Two short links tie the pump lever of a hydraulic puller to its body. A pin joins them at each end, and both pins are the same part, so 6,000 are needed a year.

- Each joint is a 9 mm thick lug between two 3 mm links, with 0.25 mm of side play on each side; all holes are 8 mm.
- The links turn a few degrees on every stroke, and the lever about 50 degrees.
- At full pressure the two links together pull with 4.9 kN.
- At the upper joint, part of the lever passes 10.5 mm from the pin's axis.
- The pin must not work its way out, yet a mechanic has to be able to remove it.
- Oil, dirt and some rain; nobody will grease it regularly.

Sharing 4.9 kN between two shear planes gives only 50 MPa. Bending is higher: 2,450 N on a 4 mm lever over 48 mm³ makes about 205 MPa. Hardened 42CrMo4 has plenty in hand, and the hardness is there for wear in joints that run almost dry. The pin is turned from bar and blackened.

The shank is 7.88 mm, a loose fit that goes in by hand and tolerates dirt. A head 13 mm across and 2.5 mm thick stops it on one side; with a radius of 6.5 mm it clears the lever by 4 mm.

On the other side a standard 8 x 0.8 mm circlip holds it, and comes off with pliers. The lug, links and play add up to 15.5 mm, so the 0.9 mm wide groove starts at 15.6 mm from the head. The end stands 2.4 mm past the joint and is chamfered to find the holes.

The part in CadQuery (millimetres):

```python
"""Link pin."""

import cadquery as cq

PIN_D, PIN_PLAY, PIN_HEAD_D, PIN_HEAD_H, PIN_END = 8, 0.12, 13, 2.5, 2.4
CLIP_GROOVE = 7.6
CLIP_SLOT = 0.9
CLIP_PLAY = 0.1
LUG_T = 9
LINK_T = 3
SIDE_PLAY = 0.25
LINK_GRIP = LUG_T + 2 * (LINK_T + SIDE_PLAY)

grip = LINK_GRIP

d, end = PIN_D - PIN_PLAY, grip + PIN_END
pin = (
    cq.Workplane("XY")
    .circle(PIN_HEAD_D / 2)
    .extrude(-PIN_HEAD_H)
    .union(cq.Workplane("XY").circle(d / 2).extrude(end))
    .faces(">Z")
    .edges()
    .chamfer(0.5)
)
groove = (
    cq.Workplane("XY", origin=(0, 0, grip + CLIP_PLAY))
    .circle(PIN_D / 2)
    .circle(CLIP_GROOVE / 2)
    .extrude(CLIP_SLOT)
)

result = pin.cut(groove)
```
